- The lid over a rescue buoy's battery. It squeezes the seals, shows a display and takes a magnet key.
- Datum: a point on the sloping hull seat's centre line. u runs aft, v sideways, heights are square to the seat.
- Opening: u -82 to 92, v ±64, corners R14.
- M4 threads at (u, v): (-95, 0), (-90, ±69), (-14, ±83), (62, ±93), (112, ±39). Their heads stand 0.8 mm high.
- Seals: the upper one must be pressed down to a height of 5.7 mm, along a line 3.5 mm outside the opening.
- Recess in the hull: u from -109, v ±113 as far as u 79, then a round end of R108 to u 130.
- Wiring rises to 12 mm near the middle.
- Display: 30 x 38 mm, at u -57. Reed switch under the key, at u 79.
- A rider lies on it: 300 N, as more sinks the craft. Sun, salt water.
- 1,000 a year.

The lid lies in full sun and takes a rider's chest, so it is moulded in ASA, with 3 mm sides and a top of 3.3 mm. Its top is crowned, 18.5 mm high in the middle, which clears the wiring and sheds water.

The seals' squeeze must not depend on how hard someone turns a screw. Nine columns, 12.4 mm thick, therefore come down onto the nuts' heads and stop the lid. A rib 2.4 mm wide ends at 5.7 mm and presses on the middle of the seal. Screw heads sink into the columns, away from the rider.

A flat at 16 mm carries an 18 x 35 mm window seat, 1.5 mm deep, over the display. A round recess of 32 mm places the key above the reed switch, with 3 mm of plastic between them.

Column and rib roots have R0.8 where they stand free. The mould parts at the rim. A raised visor runs along the front edge, and two shallow panels are sunk into the sides. They are 1.2 mm deep at their inner edge, which leaves 2.1 mm of the top there.

The visor's top is 3.4 mm wide and the lid's highest point, and sharp edges would dig into a rider's chest there. Both long edges are therefore rounded to R1.5, which leaves a flat of 0.6 mm between them. Only the short edges at the visor's two ends stay sharp, at least 14 mm lower.

The part in CadQuery (millimetres):

```python
"""Hatch."""

import math
import cadquery as cq

INSERT_HEAD = 0.8
HATCH_TOP, HATCH_CROWN, HATCH_WALL = 18.5, 520, 3
HATCH_FRONT, HATCH_CORNER, HATCH_REAR, HATCH_ARC = -108, 78, 129, 107  # HATCH_ARC: radius of its rear edge
HATCH_NARROW, HATCH_WIDE = 75, 107
HATCH_SCREWS = [(-95, 0), *((u, s * v) for u, v in ((-90, 69), (-14, 83), (62, 93), (112, 39)) for s in (-1, 1))]
OPENING_AT, OPENING = 5, (174, 128, 14)  # middle; length, width, corner radius
COVE, RIB_COVE = 1.5, 0.8  # radii in the mouldings' inside corners, between walls and at the root of a rib or boss
GASKET_GAP = 1.6
GASKET_WIDE = 6
VISOR, VISOR_CORNER, VISOR_ROUND = 30, 15.5, 1.5  # VISOR_ROUND: radius of its long top edges, on which a rider's chest bears
DISPLAY_AT, DISPLAY_RECESS, DISPLAY_WINDOW, DISPLAY_FLOOR = -59, (46, 68), (18, 35), 16
PANEL, PANEL_DEEP, PANEL_WIDE = [(-75, 79), (-31, 50), (84, 50), (84, 90)], 1.2, 29  # sunk on either side; it runs out into the crown
KEY_AT, KEY_D, KEY_FLOOR = 81, 32, 17  # the recess for the magnet key
SCREW_FLOOR = 4.3
BOX_FLANGE = 2.5


def plan_of(front, rear, left, right):
    corners = [(front, left, 0), (rear, left, 0), (rear, right, 0), (front, right, 0)]
    return cq.Face.makeFromWires(cq.Wire.makePolygon(corners, close=True))


def tapered(*sections):
    """A solid between plans, each given with its height."""
    return cq.Solid.makeLoft([plan.outerWire().moved(cq.Location((0, 0, z))) for plan, z in sections], True)


def post(d, height, taper=1.0):
    """A boss or peg that narrows by its draft."""
    return cq.Solid.makeCone(d / 2, d / 2 - height * math.tan(math.radians(taper)), height)


def hatch_plan(inset):
    front, corner, radius, spread = HATCH_FRONT + inset, HATCH_CORNER - inset, HATCH_ARC - inset, (HATCH_WIDE - HATCH_NARROW) / (HATCH_CORNER - HATCH_FRONT)
    side = lambda u: HATCH_NARROW + spread * (u - HATCH_FRONT) - inset * math.hypot(1, spread)
    nook = math.sqrt(radius ** 2 - (corner + HATCH_ARC - HATCH_REAR) ** 2)
    outline = (
        cq.Workplane()
        .polyline([(corner, nook), (corner, side(corner)), (front, side(front)), (front, -side(front)), (corner, -side(corner)), (corner, -nook)])
        .threePointArc((HATCH_REAR - inset, 0), (corner, nook))
        .close()
        .val()
    )
    plan = cq.Face.makeFromWires(outline)
    plan = plan.fillet2D(6 - inset, [v for v in plan.Vertices() if abs(abs(v.Y) - nook) > 1])
    return plan.fillet2D(12 + inset, [v for v in plan.Vertices() if abs(abs(v.Y) - nook) < 0.01])


def hatch_block(wall):
    return cq.Workplane(obj=tapered((hatch_plan(wall), INSERT_HEAD), (hatch_plan(wall + 0.8), VISOR + 1)))


def under_crown(top, radius=HATCH_CROWN):
    """All that lies under an arc across the hatch."""
    y = HATCH_WIDE + 5
    z = top - radius + math.sqrt(radius ** 2 - y * y)
    return (
        cq.Workplane("YZ")
        .polyline([(y, z), (y, -30), (-y, -30), (-y, z)])
        .threePointArc((0, top), (y, z))
        .close()
        .extrude(HATCH_REAR + 5, both=True)
    )


def opening_plan(grow):
    long, wide, r = OPENING
    plan = plan_of(OPENING_AT - long / 2 - grow, OPENING_AT + long / 2 + grow, -wide / 2 - grow, wide / 2 + grow)
    return plan.fillet2D(r + grow, plan.Vertices())


def display_plan(grow, corner):
    (long, wide), middle = DISPLAY_RECESS, DISPLAY_AT + 3
    plan = plan_of(middle - long / 2 - grow, middle + long / 2 + grow, -wide / 2 - grow, wide / 2 + grow)
    return plan.chamfer2D(corner, plan.Vertices())


def hatch_recesses(wall):
    """The flats on which display and magnet key lie."""
    lift = 4 + wall
    flare = lift * math.tan(math.radians(15))
    floor = DISPLAY_FLOOR - wall
    display = tapered(
        (display_plan(wall, 9), floor),
        (display_plan(wall + flare, 9 + flare * (2 - math.sqrt(2))), floor + lift),
    )
    key = post(KEY_D + 2 * wall, lift, -15).moved(cq.Location((KEY_AT, 0, KEY_FLOOR - wall)))
    return cq.Workplane(obj=display).union(cq.Workplane(obj=key))


def at_screws(shape):
    return (
        cq.Workplane("XY", origin=(0, 0, INSERT_HEAD))
        .pushPoints(HATCH_SCREWS)
        .eachpoint(lambda loc: shape.moved(loc), True)
    )


seal = 2 * GASKET_GAP + BOX_FLANGE

visor = (
    cq.Workplane("XZ")
    .polyline([(HATCH_FRONT - 0.05, 0), (HATCH_FRONT + 6.3, 0), (HATCH_FRONT + 4.2, VISOR), (HATCH_FRONT + 0.75, VISOR)])  # a hair ahead of the lid's front, which trims it
    .close()
    .extrude(HATCH_NARROW + 5, both=True)
    .intersect(under_crown(VISOR, HATCH_NARROW ** 2 / 2 / (VISOR - VISOR_CORNER)))
)
visor = (
    visor.edges()
    .filter(lambda e: e.Center().z > VISOR / 2)
    .fillet(VISOR_ROUND)
    .intersect(hatch_block(0))
)

# a cove behind the visor, which stops short of the rounded sides
root = (
    visor.union(under_crown(HATCH_TOP))
    .intersect(cq.Workplane("XY", origin=(HATCH_FRONT + 6, 0, HATCH_TOP)).box(6, 2 * HATCH_NARROW - 16, VISOR))
    .intersect(under_crown(HATCH_TOP + COVE + 0.5))  # it stays below the visor's rounding
    .edges(cq.selectors.NearestToPointSelector((HATCH_FRONT + 5, 0, HATCH_TOP - COVE)))
    .fillet(COVE)
)

v, crown = PANEL[1][1], lambda v: HATCH_TOP - v * v / 2 / HATCH_CROWN
panel_floor = cq.Plane(
    origin=(0, v, crown(v) - PANEL_DEEP),
    xDir=(1, 0, 0),
    normal=(0, crown(v) - PANEL_DEEP - crown(v + PANEL_WIDE), PANEL_WIDE),
)
panel = (
    cq.Workplane()
    .polyline(PANEL)
    .close()
    .extrude(VISOR)
    .edges("|Z and <Y")
    .fillet(14)
    .copyWorkplane(cq.Workplane(panel_floor))
    .split(keepTop=True)
)

# the rib that presses on the gaskets
flare = HATCH_TOP * math.tan(math.radians(1))
rib_out, rib_in = 0.5 + GASKET_WIDE / 2 + 1.2, 0.5 + GASKET_WIDE / 2 - 1.2
rib = cq.Workplane(
    obj=tapered((opening_plan(rib_out), seal), (opening_plan(rib_out + flare), seal + HATCH_TOP))
).cut(
    cq.Workplane(obj=tapered((opening_plan(rib_in), seal), (opening_plan(rib_in - flare), seal + HATCH_TOP)))
)
reach_x, reach_y = OPENING[0] / 2 + rib_out + 1, OPENING[1] / 2 + rib_out + 1
rib_root = cq.selectors.BoxSelector(
    (OPENING_AT - reach_x, -reach_y, seal + 1),
    (OPENING_AT + reach_x, reach_y, VISOR),
    boundingbox=True,
)

room = (
    hatch_block(HATCH_WALL)
    .intersect(under_crown(HATCH_TOP - HATCH_WALL - 0.3))
    .faces("%CYLINDER")
    .edges()
    .fillet(COVE)
    .cut(rib)
    .edges(rib_root)
    .fillet(RIB_COVE)
    .cut(hatch_recesses(HATCH_WALL))
    .cut(at_screws(post(12.4, HATCH_TOP, -1)))
)


def free_post(e):
    return e.IsClosed() and e.Center().z > INSERT_HEAD + 1


def rib_under_key(e):
    middle = e.Center()
    return abs(middle.z - KEY_FLOOR + HATCH_WALL) < 0.01 and abs(middle.y) < KEY_D / 2 and e.BoundingBox().xlen < 0.1


screw_hole = (
    cq.Workplane("XZ")
    .polyline([
        (0, 0),
        (4.5 / 2, 0),
        (4.5 / 2, SCREW_FLOOR - INSERT_HEAD),
        (8.2 / 2, SCREW_FLOOR - INSERT_HEAD),
        (8.6 / 2, HATCH_TOP),
        (0, HATCH_TOP),
    ])
    .close()
    .revolve(360, (0, 0, 0), (0, 1, 0))
    .val()
)
display = cq.Workplane("XY", origin=(DISPLAY_AT, 0, DISPLAY_FLOOR))

hatch = (
    hatch_block(0)
    .intersect(under_crown(HATCH_TOP))
    .faces("%CYLINDER")
    .edges()
    .fillet(2.5)
    .union(cq.Workplane().add(visor).add(root))
    .cut(room)
)
hatch = (
    hatch.edges()
    .filter(lambda e: free_post(e) or rib_under_key(e))  # and the rib, where it passes under the key
    .fillet(RIB_COVE)
    .cut(panel)
    .cut(panel.mirror("XZ"))
    .cut(hatch_recesses(0))
    .cut(at_screws(screw_hole))
    .cut(display.rect(*DISPLAY_WINDOW).extrude(-1.5))
    .cut(display.rect(DISPLAY_WINDOW[0] - 3, DISPLAY_WINDOW[1] - 3).extrude(-HATCH_WALL))
)

result = hatch
```
